This leg is one of four that carry a small research quadcopter on a hard, dry indoor floor; 12 are needed a year. Measured from the hub's upright axis and the floor, it mounts under a flat plate whose underside is 58.5 mm up and whose edge is 60 mm out, on two M3 studs at 42 and 50 mm that stand 6.5 mm below the plate and take 4 mm high lock nuts. The foot should touch down at least 120 mm out, and a landing puts 21 N upward on it, or 43 N when only two feet touch first.

The leg is a cantilever from the plate's edge, so bending there sets its section. A strip 15 mm wide and 2 mm thick has a modulus of 10 mm³. With the load at the toe, 87 mm out from the edge, a two-foot landing gives 43 x 87 / 10 = 374 MPa. That rules out soft sheet; 7075-T6 yields near 500 MPa.

The strip is cut by laser along the grain, then bent down at the knee and up at the ankle. This hard alloy cracks in tight bends, so the inside radius is four thicknesses, 8 mm, to be proved by a trial bend. A slope of 38° brings the ankle to 134 mm, and the foot runs 13 mm beyond it along the floor, to a round toe. Two 3.4 mm holes drop over the studs. With 2 mm of strip, 4.5 mm of thread is left for the 4 mm nuts, so the leg comes off from below.

The part in build123d (millimetres):

```python
"""Leg."""

import math
from build123d import *

ARM_Z = 71
M3_CLEAR = 3.4
CLAMP_H = 22
PLATE_T = 1.5
LOWER_TOP = ARM_Z - CLAMP_H / 2
LOWER_Z = LOWER_TOP - PLATE_T
LEG_W, LEG_T, LEG_SLOPE, FOOT_L, KNEE = 15, 2, 38, 13, 62
LEG_BEND_R = 4 * LEG_T
LEG_START = 36
LEG_HOLES = (42, 50)
ANKLE = KNEE + (LOWER_Z - LEG_T) / math.tan(math.radians(LEG_SLOPE))
LEG_LINE = [(LEG_START, LOWER_Z - LEG_T / 2), (KNEE, LOWER_Z - LEG_T / 2), (ANKLE, LEG_T / 2), (ANKLE + FOOT_L, LEG_T / 2)]


def strip(line, thickness, radius):
    """Side view of a strip that is bent along a centre line."""
    points = [Vector(*p) for p in line]
    normals = [(b - a).normalized().rotate(Axis.Z, 90) for a, b in zip(points, points[1:])]
    mitres = [normals[0], *((a + b) / (1 + a.dot(b)) for a, b in zip(normals, normals[1:])), normals[-1]]
    left, right = ([p + m * side * thickness / 2 for p, m in zip(points, mitres)] for side in (1, -1))
    with BuildSketch(mode=Mode.PRIVATE) as side_view:
        Polygon(*right, *reversed(left), align=None)
        for k in range(1, len(points) - 1):
            inner, outer = (left, right) if normals[k - 1].cross(normals[k]).Z > 0 else (right, left)
            fillet(side_view.vertices().sort_by_distance(inner[k])[0], radius)
            fillet(side_view.vertices().sort_by_distance(outer[k])[0], radius + thickness)
    return side_view.sketch


with BuildPart() as leg:
    with BuildSketch(Plane.XZ):
        add(strip(LEG_LINE, LEG_T, LEG_BEND_R))
    extrude(amount=LEG_W / 2, both=True)
    with BuildSketch():                     # round toe
        with Locations((ANKLE + FOOT_L, 0)):
            Rectangle(LEG_W, LEG_W)
        with Locations((ANKLE + FOOT_L - LEG_W / 2, 0)):
            Circle(LEG_W / 2, mode=Mode.SUBTRACT)
    extrude(amount=LEG_T, mode=Mode.SUBTRACT)
    with Locations(*[(r, 0, LOWER_Z) for r in LEG_HOLES]):
        Hole(M3_CLEAR / 2)

result = leg.part
```
